**Background:** A stepper motor's coils are wound straight onto the stator's poles by a needle. Each end of the stator needs an insulating piece between wire and steel. Heights start at the poles' end face.

- One design for both ends: 40,000 a year.
- Eight poles, 8 mm wide, with slots from radius 29 to 39 mm. The slot walls carry 0.3 mm of insulation.
- The 1.8 mm needle passes 2.6 mm openings between the pole shoes.
- Wire is 0.83 mm thick; the end turns build up 5.7 mm and must not slide off the pole.
- At one end a round board, 75 mm outside, 45 mm bore and 1.2 mm thick, lies over the turns. It has four 2.1 mm holes at radius 27.2 mm, a quarter turn apart on pole centrelines.
- The rotor is inserted through the 50 mm bore.
- Room: radius 39.3 mm, height 11 mm.
- Windings may reach 130 °C.

Wire pulled tight over a stamped steel edge would cut its enamel, so each pole end gets a 1.2 mm cover with its edges rounded to 1 mm. The cover is 8.6 mm wide, flush with the insulation on both sides of the pole. Glass-filled nylon stands the heat, and at 40,000 a year moulding suits eight covers joined in one piece.

An outer ring joins them and, with a lip on each pole shoe, keeps the turns in place. Both are 7 mm high, because the cover and the turns take 1.2 + 5.7 = 6.9 mm. The board can then rest on the inner lips without pressing on wire. Gaps of 3.6 mm between these lips leave the needle 0.9 mm a side.

Skirts 1 mm thick reach 4 mm into the slots and locate the form before winding. Four 2 mm pegs locate the board and stand 1.2 mm above it. They are unused at the other end, but one mould then serves both. The inside stops at radius 25.6 mm, clear of the rotor's way in.

CAD program (CadQuery, mm):

```python
"""End form. Covers the ends of the poles, flush with the slots' insulation."""

import math

import cadquery as cq

FRAME = 86
HALF = FRAME / 2
DRAFT = 1
BORE = 50
TOOTH_H = 1.2
POLES = 8
POLE_W = 8
SHOE_R = 29
YOKE_R = 39
NEEDLE_GAP = 2.6
POLE_START = 180 / POLES
SLOT_COAT = 0.3  # room for the slots' epoxy insulation
FORM_T, FORM_R, LIP_H, SKIRT_T, SKIRT_L, PEG_AT, PEG_D = 1.2, 1, 7, 1, 4, 27.2, 2
COIL_IN = SHOE_R
COIL_OUT = YOKE_R - SLOT_COAT - SKIRT_T
BOARD_T = 1.2


def ring(outer, inner, height, draft=0):
    """A ring from z = 0 to the height; its walls lean in by the draft angle."""
    lean = abs(height) * math.tan(math.radians(draft))
    return (
        cq.Workplane("XZ")
        .polyline([(inner, 0), (outer, 0), (outer - lean, height), (inner + lean, height)])
        .close()
        .revolve(360, (0, 0, 0), (0, 1, 0))
    )


def spokes(length, width, height, draft=0):
    """Eight radial cutters from just inside the bore; they widen from z = 0 by the draft angle."""
    lean = abs(height) * math.tan(math.radians(draft))
    w = width / 2
    spoke = (
        cq.Workplane("YZ")
        .polyline([(-w, 0), (w, 0), (w + lean, height), (-w - lean, height)])
        .close()
        .extrude(length)
        .val()
    )
    return (
        cq.Workplane("XY")
        .polarArray(BORE / 2 - 1, 0, 360, POLES)
        .eachpoint(lambda loc: spoke.moved(loc))
    )


def slots(inner, height, draft=0):
    """The eight winding slots, inside their insulation."""
    poles = spokes(HALF - BORE / 2 + 1, POLE_W + 2 * SLOT_COAT, height, draft)
    return (
        ring(YOKE_R - SLOT_COAT, inner, height, draft)
        .cut(poles)
        .rotate((0, 0, 0), (0, 0, 1), POLE_START)
    )


form = (
    ring(COIL_OUT + SKIRT_T / 2, BORE / 2 + TOOTH_H / 2, FORM_T)
    .cut(slots(SHOE_R + SLOT_COAT, FORM_T))
    .cut(spokes(8, NEEDLE_GAP, FORM_T))
)
form = (
    form.faces(">Z")
    .edges()
    .filter(lambda e: COIL_IN + 1 < e.Center().Length < COIL_OUT)
    .fillet(FORM_R)  # the wire bends round these
)

# lips that keep the end turns on the pole
outer_lip = ring(YOKE_R + 0.2, COIL_OUT, LIP_H, DRAFT)
inner_lip = ring(COIL_IN, COIL_IN - FORM_T, LIP_H, DRAFT).cut(
    spokes(8, NEEDLE_GAP + 1, LIP_H, DRAFT)
)

# skirts that locate it in the slots
skirts = slots(COIL_OUT, -SKIRT_L, DRAFT)

pegs = (
    cq.Workplane("XY", origin=(0, 0, FORM_T))
    .polarArray(PEG_AT, POLE_START, 360, 4)
    .circle(PEG_D / 2)
    .extrude(LIP_H + BOARD_T, taper=0.5)
)

result = form.union(outer_lip).union(inner_lip).union(skirts).union(pegs)
```
